This hub joins a mower's plastic cutting disc to its motor shaft. Two per machine, 40,000 a year. Measure everything down from the shaft's shoulder, which is 12 mm across.

The shaft below it is 10 mm thick, with a 3 × 3 mm parallel key 10 mm long. The disc's upper face must lie 12.5 mm down. An M5 screw with a washer in the shaft's end clamps disc and hub against the shoulder. On the disc stand two driving pegs, 3.9 mm thick and 3.5 mm high, on a 26 mm circle. A fixed collar, 47.6 mm inside, surrounds the hub and hangs down to 8.5 mm; the hub must not touch it.

It turns at 3,200 rpm with 0.15 N m, 0.4 at peak, among wet clippings. The disc has to run true.

The disc runs true only if its seat is square to the bore, so both are turned from one bar. Aluminium 6061-T6 machines quickly and resists wet grass.

The hub is 12.5 mm long, which sets the disc's level. A flange 34 mm across and 4 mm thick gives the plastic a wide seat, and stays 7 mm clear of the collar. Above it a boss 18 mm across runs up to the shoulder.

Two 4 mm holes go right through the flange. As it is thicker than the pegs are high, the pegs cannot bottom and hold the disc off its seat. At 0.4 N m each peg takes 0.4 / (2 × 0.013) = 15 N.

The broached keyway is 3 mm wide with its floor 6.4 mm from the axis, which leaves 2.6 mm of boss. The key pushes with 0.4 / 0.005 = 80 N, about 10 MPa on its flank.

The model, in CadQuery:

```python
"""Disc hub. z runs up from its seat on the disc; the shaft's shoulder is at z = 12.5.

HUB_TOP (the shoulder) and DISC_Z (the disc's underside) are heights above the outer blades; WALL is the disc's thickness.
"""

import cadquery as cq

WALL = 3
CUTTER_SHAFT = 10
DISC_Z = 13.5
HUB_TOP = 29
HUB_D, HUB_BOSS, HUB_FLANGE, HUB_EDGE, PEG_R, PEG_D = 34, 18, 4, 0.5, 13, 4
KEYWAY = (3, 6.4)  # DIN 6885 key 3 x 3: width, and floor from the axis
HUB_L = HUB_TOP - DISC_Z - WALL

hub = (
    cq.Workplane("XZ")
    .polyline([
        (CUTTER_SHAFT / 2, 0),
        (HUB_D / 2, 0),
        (HUB_D / 2, HUB_FLANGE - HUB_EDGE),
        (HUB_D / 2 - HUB_EDGE, HUB_FLANGE),
        (HUB_BOSS / 2, HUB_FLANGE),
        (HUB_BOSS / 2, HUB_L - HUB_EDGE),
        (HUB_BOSS / 2 - HUB_EDGE, HUB_L),
        (CUTTER_SHAFT / 2, HUB_L),
    ])
    .close()
    .revolve(360, (0, 0, 0), (0, 1, 0))
)
pegs = cq.Workplane("XY").polarArray(PEG_R, 90, 360, 2).circle(PEG_D / 2).extrude(HUB_FLANGE)
keyway = cq.Workplane("XY").box(KEYWAY[1], KEYWAY[0], HUB_L, centered=(False, True, False))

result = hub.cut(pegs).cut(keyway)
```
